Under the deck of a tracked pool robot, one upright on each side holds a sealed drive unit, two track idlers and the suction plate. Yearly need: 400, preferably one part for both sides.

Sizes are x along the robot and z above the floor.
- Deck underside at z = 135, with screws from above at x = -80, 0 and 80. Suction plate at z = 18, with screws from below at x = ±38 and ±100. All are 4.2 mm thread-forming screws.
- The drive unit's axis is at x = -3, z = 65. Its 40 mm nose passes through the part. Four M5 threads in its face lie at ±28.6 and ±16.5 mm from the axis. The unit must go in from below, after the part is on the deck.
- Idler screws, M5: x = ±55, z = 31.3.
- M5 screws that tie on the outer side plate end here: x = ±93 and ±112, z = 44.
- Brushes turn beyond x = ±124. Across the robot there is 15 mm, from the drive's face to the track.
- The belt pulls with up to 250 N, 45 mm outside the drive's face.
- Chlorinated water.

Everything bolts to one flat upright, so a plate routed from HDPE sheet does the job. It needs no tooling and cannot corrode.

It is 12 mm thick. That leaves about 4 mm on each side of the 3.3 mm pilot holes in its edges, and 3 mm to the track. The pilots are 20 mm deep at mid-thickness and all other holes go through, so the same piece serves left and right.

The drive's opening is a fork 40.4 mm wide and open at the bottom, so the unit slides up with its nose in place and is then screwed through four 5.5 mm holes. The belt's pull gives 250 x 45 = 11.3 N m. Over screws 57 mm apart that is about 100 N each.

The plate runs from x = -121 to 121, 3 mm short of the brushes. Two 54 mm square windows with 8 mm corners take out material above the side plate's screws. The window tops stay 6 mm below the ends of the deck screws' pilots.

The model, in CadQuery:

```python
"""Inner frame."""

import math
import cadquery as cq

DECK_T = 2
DECK_Z = 137
UNDER_Z = DECK_Z - DECK_T
CLEAR = {3: 3.4, 4: 4.5, 5: 5.5, 6: 6.6}
AXLE_Z = 65
TRACK_PITCH, TRACK_CORD, WHEEL_TEETH = 10, 1.2, 36  # teeth of the T10 form
TOOTH_H = 2.4
WHEEL_R = WHEEL_TEETH * TRACK_PITCH / math.tau - TRACK_CORD
DRIVE_X = -3
FRAME_T = 12
FRAME_X = 121
FRAME_Z = 18
FRAME_SCREWS = (-80, 0, 80)
SPACER_XS = (93, 112)
SPACER_Z = 44
IDLER_X = 55
IDLER_D = 40
IDLER_Z = AXLE_Z - WHEEL_R + TOOTH_H + IDLER_D / 2
PILOT_D, PILOT_L = 3.3, 20  # for 4.2 mm thread-forming screws
HEAD_NOSE_D = 40
HEAD_SCREW_R = 33
PAN_SCREWS = (-100, -38, 38, 100)


def polar(r, angle):
    return r * math.cos(math.radians(angle)), r * math.sin(math.radians(angle))


SPACERS_AT = [(end * x, SPACER_Z) for end in (1, -1) for x in SPACER_XS]
HEAD_SCREWS = [polar(HEAD_SCREW_R, angle) for angle in (30, 150, 210, 330)]
FRAME_FORK, FRAME_CORNER, FRAME_WINDOW = HEAD_NOSE_D + 0.4, 8, (83, 82, 54)  # the drive unit drops out of the fork
FRAME_HOLES = [(DRIVE_X + x, AXLE_Z + y) for x, y in HEAD_SCREWS] + [(IDLER_X, IDLER_Z), (-IDLER_X, IDLER_Z)]


def frame_plate():
    """Drawn flat: Y is the height above the floor."""
    plate = (
        cq.Workplane("XY")
        .center(0, (FRAME_Z + UNDER_Z) / 2)
        .rect(2 * FRAME_X, UNDER_Z - FRAME_Z)
        .extrude(FRAME_T)
        .edges("|Z")
        .fillet(FRAME_CORNER)
    )
    fork = (
        cq.Workplane("XY")
        .center(DRIVE_X, 0)
        .slot2D(2 * AXLE_Z + FRAME_FORK, FRAME_FORK, 90)
        .extrude(FRAME_T)
    )
    mouth = cq.selectors.BoxSelector(
        (DRIVE_X - FRAME_FORK, FRAME_Z - 1, -1),
        (DRIVE_X + FRAME_FORK, FRAME_Z + 1, FRAME_T + 1),
    )
    plate = plate.cut(fork).edges("|Z").edges(mouth).fillet(3)
    x, z, size = FRAME_WINDOW
    windows = (
        cq.Workplane("XY")
        .pushPoints([(x, z), (-x, z)])
        .rect(size, size)
        .extrude(FRAME_T)
        .edges("|Z")
        .fillet(FRAME_CORNER)
    )
    return plate.cut(windows)


part = frame_plate()
for d, places in ((CLEAR[5], FRAME_HOLES), (5, SPACERS_AT)):
    part = part.cut(cq.Workplane("XY").pushPoints(places).circle(d / 2).extrude(FRAME_T))

# pilot holes down from the top edge and up from the bottom edge
for screws, y, depth in ((FRAME_SCREWS, UNDER_Z, PILOT_L), (PAN_SCREWS, FRAME_Z, -PILOT_L)):
    part = part.cut(
        cq.Workplane("XZ", origin=(0, y, FRAME_T / 2))
        .pushPoints([(x, 0) for x in screws])
        .circle(PILOT_D / 2)
        .extrude(depth)
    )

result = part
```
